- A battery is held down by a metal strap. This part catches the strap's front foot, where no tool can reach once the battery is in.
- Datum: the tray floor at the battery's centre, with x across and y forward.
- The foot is flat, 44 mm wide and 3 mm thick. It slides forward along the floor and ends at y = 166.
- The strap's upright leg stands at y = 143.5, with a 3 mm bend at its foot.
- The strap rides in on the battery, which has 0.5 mm free at each side in its tray.
- A foam pad under the strap must be squeezed by 2 mm, so the foot may arrive that much too high.
- Below is a 2 mm tray on an 8 mm aluminium plate; both can be drilled to suit.
- Upward pull: allow 100 N for pad and jolts.
- A scanner stands beyond y = 210. Volume: 150 a year.

The foot must find its own way in and be pressed down as it goes. A blind slot with a sloping roof and flared sides does both. I print it in PA12, which forms the slot without a tool.

- Slot: 44.6 mm wide, 0.3 mm free at each side and at the end. Its roof is 3.6 mm high. Print and sheet together can take about 0.4 mm, so under a roof of the foot's own 3 mm the foot could jam; this one leaves it 0.2 mm at worst.
- Ramp: over the last 8 mm the mouth opens to 6 mm. A foot that comes 2 mm high still enters, and is drawn down against the pad.
- Flare: the battery alone can bring the foot 0.5 mm off centre, 0.2 mm more than is free, and straight sides would stop it. Over the last 8 mm each side flares by 3 mm, to a mouth 50.6 mm wide. That steers the foot in, and the soft pad lets the strap shift by the 0.2 mm.
- Squeeze: the pad lifts the foot against the roof, 0.6 mm off the tray, and the strap's middle by half of that. This would cost 0.3 mm of the 2 mm squeeze, so I ask the strap's designer for legs 0.3 mm shorter. The foot then arrives 2.3 mm high, with its top at 5.3 mm, and the 6 mm mouth still takes it.
- Body: 76 x 22 x 11 mm, centred at y = 159. It ends at y = 148, clear of the strap's bend.
- Two 5.5 mm holes, 60 mm apart, stand outside the slot.
- Strength: taken as a beam between the screws, 100 x 60/4 = 1,500 N mm. On 18 x 5 mm, the thinnest roof, that is 20 MPa, which PA12 carries.

CAD program (FreeCAD, mm):

```python
"""Strap keeper. The origin is the middle of its underside, on the tray floor 159 mm ahead of the battery's centre; y points back, toward the battery."""

import FreeCAD as App
import Part
from FreeCAD import Vector

TRAY_L = 340
STRAP_W = 44
STRAP_T = 3
STRAP_L = 332
KEEPER, KEEPER_SCREWS, KEEPER_PLAY, KEEPER_RAMP = (76, 22, 11), 60, 0.3, (8, 2.4)  # two screws at the strap's rear end free the battery, which slides out with its strap
KEEPER_ROOF_PLAY, KEEPER_FLARE = 0.6, 3  # over the foot, for the scatter of print and sheet; at each side of the mouth, for a battery off centre
CLEARANCE = {3: 3.4, 4: 4.5, 5: 5.5, 6: 6.6, 8: 9}
SIDES = (1, -1)  # left, right


def prism(points, along):
    return Part.Face(Part.makePolygon(points + points[:1])).extrude(along)


end, mouth, roof = (TRAY_L - STRAP_L - KEEPER[1]) / 2 - KEEPER_PLAY, KEEPER[1] / 2, STRAP_T + KEEPER_ROOF_PLAY
side, throat = STRAP_W / 2 + KEEPER_PLAY, mouth - KEEPER_RAMP[0]

# the flared sides steer the foot to the middle
outline = [(-side, end), (side, end), (side, throat), (side + KEEPER_FLARE, mouth), (-side - KEEPER_FLARE, mouth), (-side, throat)]
slot = prism([Vector(x, y, 0) for x, y in outline], Vector(0, 0, KEEPER[2]))

# the ramp draws the strap's front foot down against the pad
profile = [(end, 0), (mouth, 0), (mouth, roof + KEEPER_RAMP[1]), (throat, roof), (end, roof)]
slot = slot.common(prism([Vector(-KEEPER[0] / 2, y, z) for y, z in profile], Vector(KEEPER[0], 0, 0)))

keeper = Part.makeBox(*KEEPER, Vector(-KEEPER[0] / 2, -KEEPER[1] / 2, 0))
corners = [e for e in keeper.Edges if e.BoundBox.ZLength > KEEPER[2] / 2]
keeper = keeper.makeFillet(3, corners)
for x in SIDES:
    keeper = keeper.cut(Part.makeCylinder(CLEARANCE[5] / 2, KEEPER[2], Vector(x * KEEPER_SCREWS / 2, 0, 0)))
keeper = keeper.cut(slot).removeSplitter()

result = keeper
Part.show(result)
```
